One right boom, carrying four lift units under a tunnel model's wings in 40 m/s.

Datum: front rotor line, centreline, balance axis; mm. Pod axes x/y: −440/0, −519/529, −519/1,064, −408/1,587. Outer lines: links 54 wide, z 92 to 180; round pods, 126 across, their points at z 88.

Lift units: 94 across, base z 165, four M4 on 80 circle; connectors 26 × 17 lie in the front and rear links, 82 to 110 from each pod's axis, at z 131 to 148.
Wing tenons: 186 behind pods one and three, 84 long, underside z 137; four M6 at 25 × 66, 6 mm dowel 33 aft. The front one ends 23 outboard of the boom's axis, the rear one passes across.
Link covers: 358 long, from z 149, M3 at 40 × 293.
Pod caps: from z 199, 96 spigot, M3 at ±54.
Accelerometer: 165 behind pod two, z 117, M3 22 apart.

Loads per rotor: 115 N, 9.3 N m; lost blade 3.8 kN sideways.

A lost blade decides the boom. The last pod hangs 349 mm behind the rear tenon. At the tenon's rear screws, 3.8 kN × 316 mm on about 5,700 mm³ gives some 210 MPa, against 275 MPa yield for 6061-T6.

So I mill links and pods from one billet, with 24 mm blends and no joints between them. Metal stays where the overhang needs it: below the leads, the rear link is cut only at its two connectors, and the front link is left solid under its tenon. The middle link holds no tenon, so it takes the wide hollow, 44 × 276 mm.

Everything except the passages opens upward for the cutter. Each pod has a 96 mm bore down to the lift unit's seat, and a 28 × 41 mm passage leads from there into the link, wide enough for the connector.

The front recess is closed outboard, so the skin runs on past the tenon. The rear one is open on both sides for the wing.

The model, in build123d:

```python
"""Right boom."""

import functools
import math
from typing import NamedTuple
from build123d import *

PRESS = 0.02
ROOF = 118
SEAT, SPLIT = 137, 149  # underside of the tenons and seat of the wing covers; their top and the seat of the boom covers


class Wing(NamedTuple):
    root: tuple  # x, leading edge, chord
    tip: tuple
    thickness: float
    flare: float  # x at which the root's fairing ends
    hump: float  # rise of the trailing edge to the fuselage's crown
    saddle: float  # y of the saddle and of the cable channel
    link: int  # the boom's link that it carries
    cover_screws: tuple  # first x, last x
    seam: tuple  # where its fairing meets the fuselage, seen from the side: y, z and radius of each corner


FRONT = Wing((80, 243, 242), (500, 108, 158), 0.15, 112, 19, 330, 0, (130, 402), ((243, 135, 30), (253, ROOF, 11), (340, ROOF, 200), (485.2, 129, 11)))
REAR = Wing((48, 958, 238), (802, 1345, 130), 0.14, 78, 0, 1040, 2, (95, 428), ((957.8, 131, 11), (1060, ROOF, 200), (1300, ROOF, 11)))
WINGS = (FRONT, REAR)
CHANNEL_WIDTH = 28
COVER_GAP = 0.15
TENON_AT = 186
TENON_LENGTH = 84
TENON_SCREWS = (25, 66)
TENON_END = 23
FIRST_POD, LINK_LENGTH, LINK_ANGLES = (440, 0), 535, (8.5, 0, -12)
BOOM_WIDTH, BOOM_TOP, BOOM_SHOULDER, BOOM_KEEL, POD_BLEND = 54, 180, 134, 88, 24
POD_LINE = [(29, 118), (52, 150), (63, 186), (57, 206), (34, 219)]  # radius, z
POD_RIM, POD_TOP = 199, POD_LINE[-1][1]
POD_BORE = 96
POD_FLOOR = 165
POD_WELL = 60
POD_WELL_FLOOR = 155
POD_SCREW_RADIUS = 54
BOOM_COVER = 358
BOOM_COVER_SCREWS = (40, 293)
BOOM_FLOOR = 117
BOOM_HOLLOW, BOOM_LEDGES, TENON_BED = (44, 276), (131, 163), 112  # the wide hollow, its floor and roof; the solid length under a tenon
POD_WAY, POD_WAY_HEIGHT, POD_WAY_LENGTH, POD_SUMP = 127, 41, 102, 32  # floor of the passage from a pod into its link, through which a unit's plugs are drawn
ACCELEROMETER_AT = 165
ACCELEROMETER_HOLES = 22
CELL_CIRCLE = 80
DOWN = (Align.CENTER, Align.CENTER, Align.MAX)
FORWARD = Rot(90, 0, 0)


def grid(across, along):
    return [(x * across / 2, y * along / 2) for y in (-1, 1) for x in (-1, 1)]


def circle_of(diameter, count=4, start=45):
    return [(diameter / 2 * math.cos(a), diameter / 2 * math.sin(a)) for a in (math.radians(start + 360 * k / count) for k in range(count))]


def at(points, z=0):
    return [Pos(x, y, z) for x, y in points]


def drill(places, diameter, depth):
    """Holes from each place down its z. A tapped hole is drawn at the thread's major diameter."""
    with Locations(*places):
        Cylinder(diameter / 2, depth, align=DOWN, mode=Mode.SUBTRACT)


def pod_place(side, k):
    """Under lift rotor k, with y along the link behind it (the last pod: along the link ahead)."""
    place = Pos(side * FIRST_POD[0], FIRST_POD[1], 0)
    for angle in LINK_ANGLES[:k]:
        place = Pos(side * LINK_LENGTH * math.sin(math.radians(angle)), LINK_LENGTH * math.cos(math.radians(angle)), 0) * place
    return place * Rot(0, 0, -side * LINK_ANGLES[min(k, 2)])


def unit_place(side, k):
    """As pod_place, with y toward the wing that brings the unit's leads."""
    return pod_place(side, k) if k % 2 == 0 else pod_place(side, k - 1) * Pos(0, LINK_LENGTH, 0) * Rot(0, 0, 180)


def link_middle(side, k):
    return pod_place(side, k) * Pos(0, LINK_LENGTH / 2, 0)


def tenon_place(side, wing):
    return pod_place(side, wing.link) * Pos(0, TENON_AT, 0)


def tenon_screws(side, wing, z=SPLIT):
    return [tenon_place(side, wing) * p for p in at(grid(*TENON_SCREWS), z)]


def tenon_dowel(side, wing, z):
    """One in each tenon, so that two far apart set each boom's toe."""
    return tenon_place(side, wing) * Pos(0, TENON_SCREWS[1] / 2, z)


def boom_section():
    """Round above, and a keel below."""
    half = BOOM_WIDTH / 2
    with BuildSketch(Plane.XZ) as section:
        with BuildLine():
            Polyline((half, BOOM_TOP - half), (half, BOOM_SHOULDER), (0, BOOM_KEEL), (-half, BOOM_SHOULDER), (-half, BOOM_TOP - half))
            ThreePointArc((-half, BOOM_TOP - half), (0, BOOM_TOP), (half, BOOM_TOP - half))
        make_face()
        fillet(section.vertices().group_by(Axis.Y)[1], 30)
        fillet(section.vertices().group_by(Axis.Y)[0], 4)
    return section.sketch


def pod():
    """A spinning top, whose point stands 4 mm below the links' rounded keel."""
    with BuildPart() as part:
        with BuildSketch(Plane.XZ):
            with BuildLine():
                tip = RadiusArc((0, BOOM_KEEL), (5.4, BOOM_KEEL + 2.6), -7)
                flank = Spline(tip @ 1, *POD_LINE, tangents=[tip % 1, (-1, 0.2)])
                Polyline(flank @ 1, (0, POD_TOP), (0, BOOM_KEEL))
            make_face()
        revolve(axis=Axis.Z)
    return part.part


def pod_cap_screws(z):
    return at(circle_of(2 * POD_SCREW_RADIUS, 2, 0), z)


def accelerometer_place(side):
    return pod_place(side, 1) * Pos(0, ACCELEROMETER_AT, BOOM_FLOOR)


def accelerometer_screws(z):
    return at([(0, -ACCELEROMETER_HOLES / 2), (0, ACCELEROMETER_HOLES / 2)], z)


def boom_skin():
    """Four pods that swell out of three links, with wide blends all round."""
    with BuildPart() as skin:
        with Locations(*[pod_place(1, k) for k in range(4)]):
            add(pod())
        for k in range(3):
            extrude(pod_place(1, k) * boom_section(), LINK_LENGTH, dir=Plane(pod_place(1, k)).y_dir)
        round_faces = skin.faces().filter_by(GeomType.REVOLUTION) + skin.faces().filter_by(GeomType.SPHERE)
        on_pods = {edge for face in round_faces for edge in face.edges()}
        on_links = {edge for face in skin.faces() if face not in round_faces and face.bounding_box().min.Z < BOOM_TOP for edge in face.edges()}
        fillet([edge for edge in skin.edges() if edge in on_pods and edge in on_links], POD_BLEND)
    return skin.part


@functools.cache
def make_left_boom():
    """Links and pods in one piece. A cap closes each pod and a cover each link."""
    units = [unit_place(1, k) for k in range(4)]
    with BuildPart() as boom:
        add(boom_skin())
        split(bisect_by=Plane.XY.offset(POD_RIM), keep=Keep.BOTTOM)
        for k in range(3):
            middle, tenon = Plane(link_middle(1, k)), TENON_AT - LINK_LENGTH / 2
            with BuildSketch(middle.offset(SPLIT)):  # the cover's seat
                Rectangle(2 * BOOM_WIDTH, BOOM_COVER + 2 * COVER_GAP)
            extrude(amount=BOOM_TOP, mode=Mode.SUBTRACT)
            with BuildSketch(middle.offset(SPLIT)):
                Rectangle(CHANNEL_WIDTH, BOOM_COVER)
            extrude(amount=SEAT - SPLIT, mode=Mode.SUBTRACT)
            trough = (CHANNEL_WIDTH, BOOM_COVER)  # the outer links carry pods, so they are cut no deeper than the leads need, and the overhung one only at its sockets
            for (width, length), floor in [(trough, BOOM_FLOOR), (BOOM_HOLLOW, BOOM_LEDGES[0])] if k == 1 else [(trough, POD_WAY)]:
                bed = tenon - TENON_BED / 2
                spans = [(-length / 2, length / 2)] if k == 1 else [(-length / 2, bed), (bed + TENON_BED if k == 0 else -bed, length / 2)]
                with BuildSketch(middle.offset(SPLIT)):
                    for start, end in spans:
                        with Locations((0, (start + end) / 2)):
                            RectangleRounded(width, end - start, 11)
                extrude(amount=floor - SPLIT, mode=Mode.SUBTRACT)
            for turn in (0, 180):  # a passage into the pod at each end
                with BuildSketch(Plane(middle.location * Rot(0, 0, turn) * Pos(0, LINK_LENGTH / 2, POD_WAY) * FORWARD)):
                    RectangleRounded(CHANNEL_WIDTH, POD_WAY_HEIGHT, 5, align=(Align.CENTER, Align.MIN))
                extrude(amount=POD_WAY_LENGTH, mode=Mode.SUBTRACT)
            drill([link_middle(1, k) * p for p in at(grid(*BOOM_COVER_SCREWS), SPLIT)], 3, 10)
        for diameter, floor in ((POD_BORE, POD_FLOOR), (POD_WELL, POD_WELL_FLOOR), (POD_SUMP, POD_WAY)):
            drill([unit * Pos(0, 0, POD_RIM) for unit in units], diameter, POD_RIM - floor)
        drill([unit * p for unit in units for p in at(circle_of(CELL_CIRCLE), POD_FLOOR)], 4, 11)
        drill([unit * p for unit in units for p in pod_cap_screws(POD_RIM)], 3, 11)
        for wing in WINGS:
            with BuildSketch(Plane(tenon_place(1, wing)).offset(SEAT)):
                with Locations((0 if wing is REAR else TENON_END + 0.5 - 50, 0)):
                    RectangleRounded(100, TENON_LENGTH + 8, 4)
            extrude(amount=30, mode=Mode.SUBTRACT)
            drill(tenon_screws(1, wing, SEAT), 6, 17)
            drill([tenon_dowel(1, wing, SEAT)], 6 - PRESS, 13)
        drill([accelerometer_place(1) * p for p in accelerometer_screws(0)], 3, 9)
    return boom.part


result = mirror(make_left_boom(), Plane.YZ)
```
